In an air spindle that turns at up to 40,000 rpm, a fixed plate must hold the shaft's collar off on a film of air and also pass air on to the bearings in front of it. It lies in a 66 mm bore against a shoulder, from which all lengths run: a supply groove 4 mm wide in the bore's wall is centred at 8 mm, the collar's face (50 mm across, with a 0.8 mm fillet to the 25 mm shaft) runs at 12.015 mm, and a 3 mm passage to the front bearings opens in the shoulder itself, 21.5 mm from the axis. Clean air comes at 0.5 to 0.6 MPa, cutting adds up to 10 N, the shaft is hardened stainless steel, a spacer ring clamps the plate's rim, and 200 plates are needed a year.

A 0.015 mm film leaves room for an occasional touch, so the plate is bronze, which rubs on hardened steel without seizing. It is turned, drilled, and lapped to 12 mm.

Six 2.5 mm drillings run in from the rim at the height of the supply groove. Each feeds a 0.4 mm orifice on a 41 mm circle under the collar. An O-ring in the rim, 3 mm from the back, stops supply air from creeping along the 0.01 mm fit to the shoulder.

Air for the front bearings leaves by three 2 mm holes into a ring groove in the back. The groove meets the housing's passage at any angle, so the plate needs no pin. The holes add up to 9.4 mm² against the passage's 7.1 mm², and don't throttle it.

The bore is 26 mm with a 0.6 mm chamfer. A sharp edge there would touch the shaft's fillet, which is 0.06 mm high at that radius.

The model, in CadQuery:

```python
"""Front thrust plate. The ring groove behind it passes air on to the nose."""

import cadquery as cq

ring_room = 1.15
ring_groove = 2
barrel_bore = 66
journal_d = 25
orifice = 0.4
thrust_t = 12
nose_air_r = 21.5
passage_d = 3
orifice_circle = 41
feed_d = 2.5
feed_z = 8
feed_depth = 14
seal_inset = 3


def bush(outside, inside, z, length):
    return cq.Workplane("XY", origin=(0, 0, z)).circle(outside / 2).circle(inside / 2).extrude(length)


def drilled(start, d, depth):
    """A hole that ends in the drill's point."""
    return (
        cq.Workplane("XY", origin=start)
        .polyline([(0, 0), (0, d / 2), (-depth, d / 2), (-depth - 0.3 * d, 0)])
        .close()
        .revolve(360, (0, 0), (1, 0))
    )


plate_d = barrel_bore - 0.02


def ring_seat(z):
    """The groove for an O-ring that seals in the barrel's bore."""
    return bush(barrel_bore + 1, barrel_bore - 2 * ring_room, z - ring_groove / 2, ring_groove)


def thrust_plate(shaft):
    """The face at z = thrust_t bears the collar; six drillings from the rim feed its orifices, and an O-ring behind them seals the supply."""
    plate = bush(plate_d, shaft + 1, 0, thrust_t).faces("|Z").edges().chamfer(0.6)
    plate = plate.cut(ring_seat(seal_inset))
    feed = drilled((plate_d / 2, 0, feed_z), feed_d, feed_depth)
    for k in range(6):
        plate = plate.cut(feed.rotate((0, 0, 0), (0, 0, 1), 60 * k))
    orifices = (
        cq.Workplane("XY", origin=(0, 0, thrust_t))
        .polarArray(orifice_circle / 2, 0, 360, 6)
        .circle(orifice / 2)
        .extrude(feed_z - thrust_t)
    )
    return plate.cut(orifices)


nose_feeds = cq.Workplane("XY").polarArray(nose_air_r, 0, 360, 3).circle(1).extrude(feed_z)

result = (
    thrust_plate(journal_d)
    .cut(bush(2 * nose_air_r + passage_d, 2 * nose_air_r - passage_d, 0, passage_d / 2))
    .cut(nose_feeds)
)
```
